- Closes a window in a robot's base and carries everything that plugs in there. Datum: window's centre.
- Window: 380 × 80 mm. Eight M6 threads round it at x ±70 and ±202, y ±50. A foam gasket lies between.
- Power socket: cut-out 112 × 36 mm, screws 130 × 32 mm apart, flange 142 × 44 mm.
- Signal socket: cut-out 66 × 36 mm, screws 83 × 32 mm apart, flange 95 × 44 mm.
- Two 20 mm bulkhead fittings, for air and used grease, with 24 mm hexagons.
- One M6 earth stud.
- Behind it: a circuit board on four standoffs, 74 × 56 mm apart, and a steel shelf whose harness clamp sits 169 mm back. All of this must come out with the panel.
- Indoors, IP54. 300 a year.

This is a flat plate with many openings, so it is laser-cut from S235; the small holes are drilled in a jig. At 4.76 mm it gives the tapped holes several turns of thread and the shelf something solid to be welded to.

The outline is 424 × 120 mm, which covers the window by 22 mm at the ends and 20 mm above and below for the gasket.

The sockets share the middle line: power at x −112, signals at x 10, with 3.5 mm between their flanges. The two bulkhead fittings stand one above the other at x 78, 40 mm apart, so a spanner gets round each hexagon. The earth stud goes above the sockets at (−40, 32). That leaves the end round x 140 free for the board's standoffs, away from the power contacts.

The part in CadQuery (millimetres):

```python
"""Connector panel."""

import cadquery as cq


def grid(along, across, origin=(0, 0)):
    return [(origin[0] + i * along / 2, origin[1] + j * across / 2) for i, j in ((-1, -1), (1, -1), (1, 1), (-1, 1))]


CLEARANCE = {3: 3.4, 4: 4.5, 5: 5.5, 6: 6.6, 8: 9, 10: 11, 12: 13.5, 16: 17.5, 20: 22}
STRIP = 4.76
PANEL = (424, 120)
PANEL_CORNER = 10
PANEL_HOLES = [(x, y) for x in (-202, -70, 70, 202) for y in (-50, 50)]
POWER_SOCKET, SIGNAL_SOCKET = ((-112, 0), (112, 36), (130, 32)), ((10, 0), (66, 36), (83, 32))  # middle, cut-out, screws
AIR_INLET = (78, -20)
AIR_INLET_HOLE = 20.5
EARTH_STUD = (-40, 32)
GREASE_OUTLET = (78, 20)
BOARD_AT = (140, 0)
BOARD_HOLES = grid(74, 56, BOARD_AT)
STANDOFF_D = 4.2


def rounded(size, radius, at=(0, 0)):
    """A block of the panel's thickness with rounded corners."""
    return cq.Workplane("XY").center(*at).rect(*size).extrude(STRIP).edges("|Z").fillet(radius)


def socket_holes(socket):
    return grid(*socket[2], socket[0])


panel = rounded(PANEL, PANEL_CORNER)
for at, size, _ in (POWER_SOCKET, SIGNAL_SOCKET):
    panel = panel.cut(rounded(size, 3, at))

result = (
    panel.faces(">Z")
    .workplane(origin=(0, 0, STRIP))
    .pushPoints(PANEL_HOLES)
    .hole(CLEARANCE[6])
    .pushPoints(socket_holes(POWER_SOCKET) + socket_holes(SIGNAL_SOCKET))
    .hole(4)
    .pushPoints([AIR_INLET, GREASE_OUTLET])
    .hole(AIR_INLET_HOLE)
    .pushPoints([EARTH_STUD])
    .hole(6)
    .pushPoints(BOARD_HOLES)
    .hole(STANDOFF_D)
)
```
